Chips must be kept out of a vise slide that runs under a slotted steel bed. One wiper goes on each end of the slide, so 300 a year.

Datum: the bed's upper surface, on the slot's centreline. The slot is 20 wide and goes through the 22 thick bed. The slide is 80 wide and runs against the bed's underside, with a tongue up in the slot. Each end face has two M4 threads, 26 to each side and 31 below the datum. A steel backing plate, set back 2 from the slot and the underside, will clamp the wiper against the end face.

Travel is 475 at 40 mm/s, through coolant, oil and steel chips. Stock slides over the bed, so nothing may stand above it.

A wiper has to touch both sides of the slot and the bed's underside, so it needs to be soft and slightly too big. I cut it from 3 mm NBR sheet, which stands oil and coolant. It is a flat outline, so it needs no mould.

It has the slide's T-shaped section. The tongue is 20.4 wide in the 20 slot, and the shoulders stand 0.2 above the bed's underside. Every wiping edge is therefore pressed by 0.2 mm when the wiper sits true, enough to seal without dragging hard on the slide. But its 4.5 mm holes let it shift 0.25 mm on the M4 screws, and if it drops that far, a gap of 0.05 mm opens under the bed. So its screws are tightened only once the slide is in the bed: the slot centres the wiper, and it is held firmly up against the underside meanwhile.

The backing plate ends 2 mm short of those edges. That free lip can bend, while the rest is held flat.

The tongue stops 1 mm below the bed's surface, clear of passing stock. At the bottom the wiper ends 39 below the datum, 8 under the centres of the two 4.5 mm screw holes, with its corners rounded.

CAD program (CadQuery, mm):

```python
"""Slide wiper."""

import cadquery as cq

BED_TOP_T = 22
SLOT_W = 20
NUT_W = 80
WIPER_T, WIPER_FOOT, WIPER_SCREWS = 3, -39, [(-26, -31), (26, -31)]
CLEAR = {4: 4.5, 5: 5.5, 6: 6.6, 8: 9, 10: 11, 12: 13.5, 16: 17.5, 20: 22}  # clearance holes


def slide_end(stand_off, t):
    """The slide's section, standing off the bed's slot and underside."""
    half, way = SLOT_W / 2 - stand_off, -BED_TOP_T - stand_off
    side = [(NUT_W / 2, WIPER_FOOT), (NUT_W / 2, way), (half, way), (half, -1)]
    return (
        cq.Workplane("XY")
        .polyline([*side, *((-x, y) for x, y in side[::-1])])
        .close()
        .extrude(t)
        .edges("|Z")
        .edges("<Y")
        .fillet(2)
        .faces(">Z")
        .workplane(origin=(0, 0, 0))
        .pushPoints(WIPER_SCREWS)
        .hole(CLEAR[4])
    )


wiper = slide_end(-0.2, WIPER_T)

result = wiper
```
